- Rigid half of a clamp that presses a power semiconductor between two heat sinks with 4.4 kN.
- Datum: the disc's axis, on the outer face of the sink.
- It bears on the sink at the axis only, within a 14 mm circle.
- Two M6 bolts, 27.5 either side of the axis, pull it towards the sink with 2.2 kN each.
- Each bolt head sits in an insulating cup: 15 across at its foot, 15.3 at its rim, 15.5 high, seated 6 above the sink. The cup's neck, 10.6 across, goes on down through the bar.
- Room: 76 along the bolts' line, 40 across, 21.5 high.
- Surroundings: fan air, sink at about 90 °C.
- 3,000 a year.

Two deep pockets, two holes and a hollow middle would all be milling work, so at 3,000 a year I die-cast the bar in A380. Draft is 1.5° outside, 2.5° in the pockets and 4.5° in the short holes.

A 12 mm boss, 1 mm high, brings the load in on the axis: 4,400 / 113 = 39 MPa on the sink. The bar is 75 × 20 × 20 mm above it, which ends 0.5 mm inside the room allowed.

The cups' seats set the floor at 5 mm. Between them the middle is cored out 9.6 mm wide, leaving walls of nearly 5 mm, close to the floor's thickness, so the metal cools evenly. At mid-span the moment is 2,200 × 27.5 = 60,500 N·mm and the open edge sees about 80 MPa, half of A380's yield.

The pockets are 15.6 across, which takes the cups with a little play. Walls are thin beside the bolts, where bending is small.

CAD program (CadQuery, mm):

```python
"""Clamp bar. The clamp's rigid side: it bears flat on the upper sink by its central boss."""

import cadquery as cq

BOLT_CENTRES = 55
BAR_L, BAR_W, BAR_H, BAR_R, BAR_DRAFT = 75, 20, 20, 3.5, 1.5
BOSS_D, BOSS_H, BAR_FLOOR, BAR_HOLE_D = 12, 1, 5, 11
POCKET_D, CORE_L, CORE_W, CORE_DRAFT, HOLE_DRAFT = 15.6, 33, 9.6, 2.5, 4.5
POCKET_DEPTH = BAR_H - BAR_FLOOR

floor_z = BOSS_H + BAR_FLOOR
floor = cq.Workplane("XY", origin=(0, 0, floor_z))
bolts = floor.rarray(BOLT_CENTRES, 1, 2, 1)

part = (
    cq.Workplane("XY", origin=(0, 0, BOSS_H + BAR_H))
    .placeSketch(cq.Sketch().rect(BAR_L, BAR_W).vertices().fillet(BAR_R))
    .extrude(-BAR_H, taper=BAR_DRAFT)
    .faces("<Z").edges().fillet(1.5)
)
boss = cq.Workplane(obj=cq.Solid.makeCone(BOSS_D / 2, BOSS_D / 2 + BOSS_H, BOSS_H))
part = part.union(boss)

core = (
    floor.placeSketch(cq.Sketch().rect(CORE_L, CORE_W).vertices().fillet(1.5))
    .extrude(POCKET_DEPTH, taper=-CORE_DRAFT)
)
pockets = bolts.circle(POCKET_D / 2).extrude(POCKET_DEPTH, taper=-CORE_DRAFT)
part = part.cut(core).cut(pockets)
part = part.edges().filter(lambda e: abs(e.Center().z - floor_z) < 0.1).fillet(0.6)

holes = bolts.circle(BAR_HOLE_D / 2).extrude(-BAR_FLOOR, taper=-HOLE_DRAFT)
result = part.cut(holes)
```
